Five tendons leave our robotic hand through the rim of a nylon wrist ring, and each needs a guide there that neither wears nor cuts it.

The tendon is a braided polyethylene cord, 0.7 mm thick. It pulls 40 N in work and 65 N when a finger is blocked, and slides up to 40 mm at each grasp. The rim is 6 mm thick with a radial hole of 4.0 mm. Take the hole's axis at the rim's outer face as datum. Inside, the cord arrives up to 33° off the axis. Outside, it turns down toward the motors, through as much as 100°. The rim's lower edge is 3.5 mm below the centre of the lowest holes. The neighbouring guides are 13 mm away, centre to centre. Fifty a year, used dry.

An edge would cut the braid, so the cord may touch only rounds that run tangent into the bore. I use a 2 mm radius at both ends. The cord's middle then bends on 2.35 mm, but the cord bears on the 2 mm round, so the pressure under it is 40 / (2 x 0.7) = 29 MPa in work and 46 MPa when blocked. That is too much for nylon with a sliding cord, so the guide is stainless, turned from rod. A corner-rounding cutter finishes the flares and the cord's way is polished.

The mouth's round runs on over its crest to 109°, past the 100° needed. The inlet opens to 50° for the 33°.

The head is 7 mm across, so it ends level with the rim's lower edge, and 3 mm high. The cord pulls it against the rim; the adhesive only keeps it there when the cord is slack. The shank is 3.92 mm, which leaves a film of glue in the 4 mm hole. The bore is 1.3 mm.

CAD program (OpenSCAD, mm):

```openscad
// Cord guide.

$fn = 96;

LEAD = 0.3;  // lead-in chamfer
GUIDE_HEAD_D = 7;
GUIDE_HEAD = 3;
GUIDE_SHANK_D = 4;
GUIDE_SHANK = 6;
GUIDE_BORE = 1.3;
GUIDE_EDGE = 0.3;
GUIDE_GLUE = 0.08;  // room for the adhesive, taken off the shank
GUIDE_ROUND = 2;  // the mouth is one polished round, tangent to the bore, that runs on over the head's crest to its edge
GUIDE_INLET = 50;  // the same round flares the inner end to this angle

// where the rounds leave the bore
MOUTH_THROAT = GUIDE_HEAD - GUIDE_ROUND;
INLET_THROAT = GUIDE_ROUND * sin(GUIDE_INLET) - GUIDE_SHANK;
GUIDE_CREST = GUIDE_BORE / 2 + GUIDE_ROUND;

STEPS = 48;  // segments along a round
EDGE_STEPS = 16;

// A point of a guide's round: its radius, and its height over the throat.
function on_guide_round(angle) =
    [GUIDE_CREST - GUIDE_ROUND * cos(angle), GUIDE_ROUND * sin(angle)];

// How far past the crest the edge of the head leaves the mouth's round.
past = asin((GUIDE_HEAD_D / 2 - GUIDE_EDGE - GUIDE_CREST) / (GUIDE_ROUND - GUIDE_EDGE));
edge_centre = [GUIDE_HEAD_D / 2 - GUIDE_EDGE,
               MOUTH_THROAT + (GUIDE_ROUND - GUIDE_EDGE) * cos(past)];

shank = (GUIDE_SHANK_D - GUIDE_GLUE) / 2;

inlet = [for (i = [0 : STEPS])
    let (p = on_guide_round(GUIDE_INLET * (1 - i / STEPS)))
    [p[0], INLET_THROAT - p[1]]];

mouth = [for (i = [0 : STEPS])
    [0, MOUTH_THROAT] + on_guide_round((90 + past) * i / STEPS)];

edge = [for (i = [1 : EDGE_STEPS])
    let (a = past + (90 - past) * i / EDGE_STEPS)
    edge_centre + GUIDE_EDGE * [sin(a), cos(a)]];

module guide() {
    rotate_extrude()
        polygon(concat(inlet, mouth, edge, [
            [GUIDE_HEAD_D / 2, 0],
            [shank, 0],
            [shank, LEAD - GUIDE_SHANK],
            [shank - LEAD, -GUIDE_SHANK]
        ]));
}

guide();
```
